A child switches a toy robot on and off by sliding this key with a thumb. Please design it for 100,000 toys a year.

Datum: the centre of the switch's lever in its upper position, on the switch's front face. The lever is 2 × 2 mm, stands 4 mm forward and travels 2 mm down.

The chest has an upright slot 7.8 mm wide, from 5.2 mm above the datum to 7.2 mm below it. The back edge of the slot's frame lies 1.8 mm forward of the datum, and the chest's outer face about 9 mm. A circuit board begins 8.9 mm above the datum.

The key goes in from behind. It must run freely, and must not come out forwards at a pull of 90 N.

The slot lets the shank through and a flange behind it keeps the key in. I mould both as one piece in ABS.

The shank is 7.4 × 9.6 mm, which leaves 0.2 mm on each side. At both ends of the travel it stays 0.4 mm short of the slot's ends, so the switch ends the movement.

The flange is 10.2 × 14 × 1.4 mm. It overlaps the frame by 1.2 mm along both sides, wherever the key stands. A 90 N pull gives 90 / (2 × 9.6 × 1.4) = 3.3 MPa of shear there.

A pocket 2.2 mm high takes the lever with 0.1 mm above and below. Two more pockets core the shank to walls of 1.2 to 1.3 mm, which limits sink marks on its sides. The front stands about 3 mm out of the chest and carries a 1.4 mm ridge for the thumb.

The pockets run on far past the lever, to core the front too. The lever's pocket and the lower one reach 10.8 mm from the flange's back, which leaves 1.2 mm behind the face, and the upper one 11.4 mm, which leaves 2 mm under the ridge. If the upper and lower pockets ended at 8 mm, the front would be solid for 4 mm ahead of the lower one and for 5.4 mm under the ridge, and would sink where it shows.

The model, in FreeCAD:

```python
"""Power key, in its upper position. X and Y are 0 at the datum, with Y up; Z points forward and is 20 at the datum."""

import math
import FreeCAD as App
import Part
from FreeCAD import Vector

RIB = 1.2
DRAFT = 1.0
KEY_W = 7.4
KEY_H = 9.6
KEY_FRONT = 33.6
KEY_TRAVEL = 2
KEY_BACK = 20.2
KEY_FLANGE = 1.4
SWITCH_LEVER = (2, 4)


def slope(degrees):
    return math.tan(math.radians(degrees))


def rectangle(x0, y0, x1, y1, z, radius=0.0):
    """A closed rectangular wire at z, with rounded corners if there is a radius."""
    if not radius:
        return Part.makePolygon([Vector(x0, y0, z), Vector(x1, y0, z), Vector(x1, y1, z), Vector(x0, y1, z), Vector(x0, y0, z)])
    r = radius
    m = r * (1 - math.sqrt(0.5))

    def line(xa, ya, xb, yb):
        return Part.LineSegment(Vector(xa, ya, z), Vector(xb, yb, z)).toShape()

    def arc(xa, ya, xm, ym, xb, yb):
        return Part.Arc(Vector(xa, ya, z), Vector(xm, ym, z), Vector(xb, yb, z)).toShape()

    return Part.Wire([
        arc(x0, y0 + r, x0 + m, y0 + m, x0 + r, y0),
        line(x0 + r, y0, x1 - r, y0),
        arc(x1 - r, y0, x1 - m, y0 + m, x1, y0 + r),
        line(x1, y0 + r, x1, y1 - r),
        arc(x1, y1 - r, x1 - m, y1 - m, x1 - r, y1),
        line(x1 - r, y1, x0 + r, y1),
        arc(x0 + r, y1, x0 + m, y1 - m, x0, y1 - r),
        line(x0, y1 - r, x0, y0 + r),
    ])


def block(x0, y0, x1, y1, z0, z1, draft=DRAFT, radius=0.0):
    """A rectangle at z0 drawn to z1, narrowing by the draft."""
    narrowing = abs(z1 - z0) * slope(draft)
    end_radius = max(radius - narrowing, 0.2) if radius else 0.0
    return Part.makeLoft([
        rectangle(x0, y0, x1, y1, z0, radius),
        rectangle(x0 + narrowing, y0 + narrowing, x1 - narrowing, y1 - narrowing, z1, end_radius),
    ], True, True)


def make_power_key():
    w, h, root = KEY_W / 2, KEY_H / 2, KEY_BACK + KEY_FLANGE
    flange = block(-w - 1.4, -h - 1 - KEY_TRAVEL, w + 1.4, h + 1.4, KEY_BACK, root)
    key = block(-w, -h, w, h, root, KEY_FRONT - 1.4, 0.5, 0.8)
    ridge = block(-w + 0.4, h - 4.2, w - 0.4, h - 0.6, KEY_FRONT - 1.4, KEY_FRONT, 18, 0.5)  # thumb ridge
    part = flange.fuse(key).fuse(ridge).removeSplitter()
    lever = SWITCH_LEVER[0] / 2 + 0.1
    # The pockets leave 1.2 mm behind the face and 2 mm under the ridge, so that the front doesn't sink
    for a, b, deep in ((-lever, lever, 10.8), (lever + RIB, h - RIB, 11.4), (RIB - h, -lever - RIB, 10.8)):
        part = part.cut(block(-w + 1.3, a, w - 1.3, b, KEY_BACK - 0.1, KEY_BACK + deep, 0.5))
    return part


result = make_power_key()
Part.show(result)
```
